This link joins a robot's forearm-roll drive to its tilting wrist and houses two wrist motors. Datum: wrist centre; x toward the tool, y along the tilt axis.

- Rear: drive output at x −588, 144.96 mm across; twelve M6 on 134 mm; 5 mm dowel at y 47.4, z 47.4.
- Front: reducer spigot 84.96 mm, flange seat at y +62, eight M5 on 96 mm. Opposite, a 75 × 10 mm bearing at y −51 to −61.
- The wrist turns between y ±48 and sweeps 70 mm behind its axis.
- Motors, 60 mm square, lie along y: one 126 mm long at x −120 from +y, one 104 mm at x −190 from −y. Plate screws: M5 at ±13, z ±48 from each motor axis.
- Belt covers seat at y ±62, each on six M5: at x −66 and −155, z ±51, and at x −233, z ±24.
- Zero notches, 6 mm wide, to be met at each joint's zero: in the drive's housing, 15° from y toward z; in the wrist's −y side, on top at x 0.
- Conduit guide: two M6 at x −195, y ±27, z 65.
- Four leads, up to 8 mm, come from the rear through a sleeve; its flange, 67.8 × 4 mm, lies between drive output and link, at x −588 to −584.
- Emergency stop: 800 N m bending.
- Cutting dust; 30 a year.

The link must be a hollow tube at one end and a fork with a motor room at the other. At 30 a year that is a sand casting in A356, aged to T6, with one core for the whole inside.

The tube is narrowest at 92 mm outside and 74 inside. There 800 N m gives 800,000 / 44,450 = 18 MPa, so the 9 mm wall is set by casting and stiffness.

The fork is 124 mm wide and the longer motor 126, so the motor bay is open through both sides and the covers close it. The prongs run from y 49 to 62, which clears the wrist by 1 mm. A sand casting of this size can be out by 1 mm or more, so on inner faces left as cast the wrist might rub. The pattern therefore carries 4 mm of stock on them and on the throat, of which the draft leaves 2.4 mm at the edges, and all three are milled with a 20 mm cutter, the inner faces to y ±49. The throat lies 78 mm behind the axis.

At the rear a 145 mm recess centres the link and the dowel clocks it. The tube is 114 mm across where it leaves the flange, so the screws go in from outside. Notches 6 mm wide show the zero of both joints.

The part in FreeCAD (millimetres):

```python
"""Forearm."""

import math

import FreeCAD as App
import Part
from FreeCAD import Vector

X, Y, Z = Vector(1, 0, 0), Vector(0, 1, 0), Vector(0, 0, 1)
PITCH = {3: 0.5, 4: 0.7, 5: 0.8, 6: 1, 8: 1.25, 10: 1.5, 12: 1.75, 16: 2, 20: 2.5}
CLEAR = {3: 3.4, 4: 4.5, 5: 5.5, 6: 6.6, 8: 9, 10: 11, 12: 13.5, 16: 17.5, 20: 22}
DRAFT, STOCK, BLEND, LEAD_IN = 1.5, 3, 3, 0.5  # sand castings; chamfer on every seat
BEARING_PRESS = 0.02
# Holes are (face, points, d, depth, kind), seats are (face, d, depth)
# Notches are (face, angle, start, end): from the start radius past the end one, outward or inward
# Dowels are (d, long, pcd, angles): they clock a link to its reducer's output, and stand half in each


def face_at(x, y, z, normal):
    x_dir = Y if abs(normal.x) > 0.9 else X
    return App.Placement(Vector(x, y, z), App.Rotation(x_dir, normal.cross(x_dir), normal, "ZXY"))


def offset(face, distance):
    return face * App.Placement(Vector(0, 0, distance), App.Rotation())


def polar(r, angle, x=0, y=0):
    return x + r * math.cos(math.radians(angle)), y + r * math.sin(math.radians(angle))


def ring(pcd, count, start=0):
    return [polar(pcd / 2, start + 360 * k / count) for k in range(count)]


def grid(xs, ys):
    return [(x, y) for k, x in enumerate(xs) for y in (ys[::-1] if k % 2 else ys)]


def both(size):
    return -size, size


def dowel_holes(dowels, face, side=-1):
    """In a link's face that lies on the reducer's output, or with side 1 in the output itself."""
    d, long, pcd, angles = dowels
    return face, [polar(pcd / 2, side * angle) for angle in angles], d, long / 2, "ream"


FOREARM = 760
NOTCH_WIDE, NOTCH_DEEP = 6, 4  # at the controller's zero a flat gauge enters a notch on each side of the joint
CLAMP_FOOT = grid((0,), both(27))
WRIST_DOWEL = (5, 12)
WAVE_J4 = {"out_pcd": 134, "out_count": 12, "dowels": (*WRIST_DOWEL, 134, (45,))}
WAVE_J5 = {"pcd": 96, "count": 8}
BEARING_16009 = (45, 75, 10)
J5_CENTRES = 120
J6_CENTRES = 190
FOREARM_ROOT, FOREARM_FLANGE, FOREARM_FLANGE_R, FOREARM_NECK = 169 - FOREARM, 17, 80, 60
FOREARM_TUBE = [(-571, 57), (-480, 54), (-390, 49), (-310, 46)]  # x, radius
FOREARM_FLARE = [(-330, -42, 42, 42, 40), (-285, -47, 47, 47, 44), (-250, -54, 54, 53, 42), (-215, -59, 59, 57, 34)]
FOREARM_BORE = [(-600, 30), (-570, 30), (-555, 47), (-310, 37), (-280, 38), (-240, 45), (-215, 45)]
FORK_R, FORK_FACE, FORK_GAP, FORK_THROAT = 60, 62, 49, -78
FORK_SIDE = [(0, 0, FORK_R), (-213, 32, 28), (-215, 0, 28), (-213, -32, 28)]
MOTOR_BAY = (-224, -87, 84)  # x from, x to, height of its windows
FORK_FACES = [face_at(0, side * FORK_FACE, 0, Y * side) for side in (1, -1)]
PLATE_SLOTS = grid(both(13), both(48))
J4_FACE = face_at(FOREARM_ROOT, 0, 0, X * -1)
FOREARM_J4 = (J4_FACE, ring(WAVE_J4["out_pcd"], WAVE_J4["out_count"]), CLEAR[6], FOREARM_FLANGE + STOCK, "drill")
FOREARM_SEATS = [(J4_FACE, 145, 3), (offset(J4_FACE, -3), 68, 4)]
FOREARM_CLOCKING, J4_ZERO = dowel_holes(WAVE_J4["dowels"], FOREARM_SEATS[1][0]), 285
FOREARM_NOTCHES = [(J4_FACE, -90 - J4_ZERO, 74, 81), (face_at(0, 0, FORK_R, Z), -90, FORK_FACE - 3, FORK_GAP)]
CLAMP_X = -195
CLAMP_FACE = face_at(CLAMP_X, 0, FORK_R + 5, Z)
FOREARM_CLAMP = (CLAMP_FACE, CLAMP_FOOT, 6, 15, "tap through")
FORK_J5 = (FORK_FACES[0], ring(WAVE_J5["pcd"], WAVE_J5["count"], 22.5), 5, 14, "tap through")
FORK_PLATES = [(face, [(x - centres, y) for x, y in PLATE_SLOTS], 5, 12, "tap") for face, centres in zip(FORK_FACES, (J5_CENTRES, J6_CENTRES))]
COVER_POINTS = grid((-66, -155), both(51)) + [(-233, -24), (-233, 24)]
FORK_COVERS = [(face, COVER_POINTS, 5, 14, "tap") for face in FORK_FACES]
FORK_BORES = [(FORK_FACES[0], 85, 15), (FORK_FACES[1], BEARING_16009[1] - BEARING_PRESS, 15)]


def outline(circles):
    """A wire that runs anticlockwise round circles (x, y, r) like a belt; a negative radius is a hollow curve."""
    pairs = list(zip(circles, circles[1:] + circles[:1]))
    ways = [math.degrees(math.atan2(b[1] - a[1], b[0] - a[0]) - math.acos((a[2] - b[2]) / math.dist(a[:2], b[:2]))) for a, b in pairs]
    edges = []
    for k, ((x, y, r), (u, v, s)) in enumerate(pairs):
        turn = (ways[k] - ways[k - 1]) % 360 - 360 * (r < 0)
        edges.append(Part.Arc(*(Vector(*polar(r, ways[k - 1] + turn * f, x, y), 0) for f in (0, 0.5, 1))).toShape())
        edges.append(Part.LineSegment(Vector(*polar(r, ways[k], x, y), 0), Vector(*polar(s, ways[k], u, v), 0)).toShape())
    return Part.Wire(edges)


def polygon(points):
    return Part.Face(Part.makePolygon([Vector(*point) for point in points + points[:1]]))


def prism(face, circles, low, high):
    """The outline of the circles, extruded between two heights over the face."""
    base = Part.Face(outline(circles)).translated(Vector(0, 0, low))
    return base.extrude(Vector(0, 0, high - low)).transformed(face.toMatrix())


def section(x, y0, y1, half, r):
    """A rounded section across x whose sides lean in from the parting z = 0."""
    z = half - r
    lean = z * math.tan(math.radians(DRAFT + 1))
    wire = outline([(y1 - r - lean, -z, r), (y1 - r, 0, r), (y1 - r - lean, z, r), (y0 + r + lean, z, r), (y0 + r, 0, r), (y0 + r + lean, -z, r)])
    return wire.transformed(face_at(x, 0, 0, X).toMatrix())


def drafted(face, circles, below, above):
    """A cast body that is widest on the plane and leans in to both sides."""
    wires = []
    for z in sorted({below, 0, above}):
        inset = abs(z) * math.tan(math.radians(DRAFT))
        wires.append(outline([(x, y, r - inset) for x, y, r in circles]).translated(Vector(0, 0, z)))
    return Part.makeLoft(wires, True, True).transformed(face.toMatrix())


def block(xs, ys, zs, r=0):
    box = Part.makeBox(xs[1] - xs[0], ys[1] - ys[0], zs[1] - zs[0], Vector(xs[0], ys[0], zs[0]))
    return box.makeFillet(r, box.Edges) if r else box


def rod(face, d, long, point=(0, 0)):
    """A cylinder that stands on the face, or runs into it if long is negative."""
    return Part.makeCylinder(d / 2, abs(long), face.multVec(Vector(*point, min(long, 0))), face.Rotation.multVec(Z))


def pilot_hole(d, depth, kind):
    """Diameter and depth of the drill that goes before a tap or reamer."""
    if kind == "ream":
        return d - 0.2, depth + 1
    return round(d - PITCH[d] + 0.01, 1), depth + 2 * PITCH[d]


def drill(*patterns):
    tools = []
    for face, points, d, depth, kind in patterns:
        steps = [(d, depth)]
        if kind in ("tap", "ream"):
            steps.append(pilot_hole(d, depth, kind))
        tools += [rod(face, wide, -deep, point) for point in points for wide, deep in steps]
    return tools


def bore(face, d, depth):
    shape = [(0, 0, 0), (d / 2 + LEAD_IN, 0, 0), (d / 2, 0, -LEAD_IN), (d / 2, 0, -depth), (0, 0, -depth)]
    return polygon(shape).revolve(Vector(0, 0, 0), Z, 360).transformed(face.toMatrix())


def notch(face, angle, start, end):
    way = math.copysign(1, end - start)
    r = NOTCH_WIDE / 2
    beyond = end + way * NOTCH_WIDE
    ends = [(*polar(radius, angle), r) for radius in (start + way * r, beyond - way * r)]
    return prism(face, ends, -NOTCH_DEEP, 1)


def forearm_skin():
    wide, back, front = FORK_FACE + STOCK + 1, FOREARM_ROOT - STOCK, FOREARM_ROOT + FOREARM_FLANGE + 2
    gap = FORK_GAP - STOCK - 1  # the fork is milled inside as well
    throat = [(FORK_THROAT + STOCK + 11, side * (gap - 10), -10) for side in (-1, 1)]
    prongs = [(90, side * (wide + gap) / 2, (wide - gap) / 2) for side in (-1, 1)]
    skin = drafted(App.Placement(), [(-270, 10 - wide, 10), prongs[0], *throat, prongs[1], (-270, wide - 10, 10)], -70, 70)
    skin = skin.common(prism(face_at(0, 0, 0, Y * -1), FORK_SIDE, -80, 80)).removeSplitter()
    flare = Part.makeLoft([section(*row) for row in FOREARM_FLARE], True, False, False, 8)
    skin = skin.fuse(flare).removeSplitter()

    # clamp foot, with a fillet where it meets the top of the fork
    foot = drafted(offset(CLAMP_FACE, -8), [(x, y, 15) for x, y in CLAMP_FOOT], 0, 8 + STOCK)
    skin = skin.fuse(foot).removeSplitter()
    meeting = []
    for edge in skin.Edges:
        c = edge.CenterOfMass
        if abs(c.z - FORK_R) < 0.01 and abs(c.x - CLAMP_X) < 16 and abs(c.y) < 43:
            meeting.append(edge)
    skin = skin.makeFillet(BLEND, meeting)

    # tube and flange
    spline = Part.BSplineCurve()
    spline.interpolate([Vector(x, r, 0) for x, r in FOREARM_TUBE])
    points = [FOREARM_TUBE[-1], (-270, 45), (-270, 0), (back, 0), (back, FOREARM_FLANGE_R), (front, FOREARM_FLANGE_R), FOREARM_TUBE[0]]
    lines = Part.makePolygon([Vector(x, r, 0) for x, r in points])
    profile = Part.Face(Part.Wire([spline.toShape()] + lines.Edges))
    skin = skin.fuse(profile.revolve(Vector(0, 0, 0), X, 360)).removeSplitter()
    root = [e for e in skin.Edges if isinstance(e.Curve, Part.Circle) and abs(e.CenterOfMass.x - FOREARM_TUBE[0][0]) < 0.1]
    return skin.makeFillet(BLEND - LEAD_IN, root)


def forearm_room():
    x0, x1, high = MOTOR_BAY
    room = polygon([(FOREARM_BORE[0][0], 0), *FOREARM_BORE, (FOREARM_BORE[-1][0], 0)]).revolve(Vector(0, 0, 0), X, 360)
    room = room.fuse(block((x0 - 4, x1 + 1), both(42), both(FORK_R - 9), 10))
    room = room.fuse(block((x0, x1), both(FORK_FACE + 14), both(high / 2), 5))
    return room.removeSplitter()


part = forearm_skin().cut(forearm_room())
part = part.cut(block((FOREARM_ROOT - 20, FOREARM_ROOT), both(100), both(100)))
part = part.cut([block((-260, 70), sorted((side * FORK_FACE, side * 80)), both(70)) for side in (-1, 1)])
opening = [(x, y, 10) for x, y in grid((90, FORK_THROAT + 10), both(FORK_GAP - 10))]  # the wrist turns in it
part = part.cut(prism(App.Placement(), opening, -70, 70))
screw_seat = face_at(FOREARM_ROOT + FOREARM_FLANGE, 0, 0, X)  # seat of the screw heads
part = part.cut(rod(screw_seat, 2 * (FOREARM_FLANGE_R + 2), STOCK).cut(rod(screw_seat, 2 * FOREARM_NECK, STOCK)))
part = part.cut(rod(CLAMP_FACE, 90, STOCK + 1))  # takes the casting's stock off the clamp foot
part = part.removeSplitter()
for seat in FOREARM_SEATS + FORK_BORES:
    part = part.cut(bore(*seat))
part = part.cut(drill(FOREARM_CLAMP, FOREARM_J4, FOREARM_CLOCKING, FORK_J5, *FORK_PLATES, *FORK_COVERS))
for gauge in FOREARM_NOTCHES:
    part = part.cut(notch(*gauge))

result = part.removeSplitter()
Part.show(result)
```
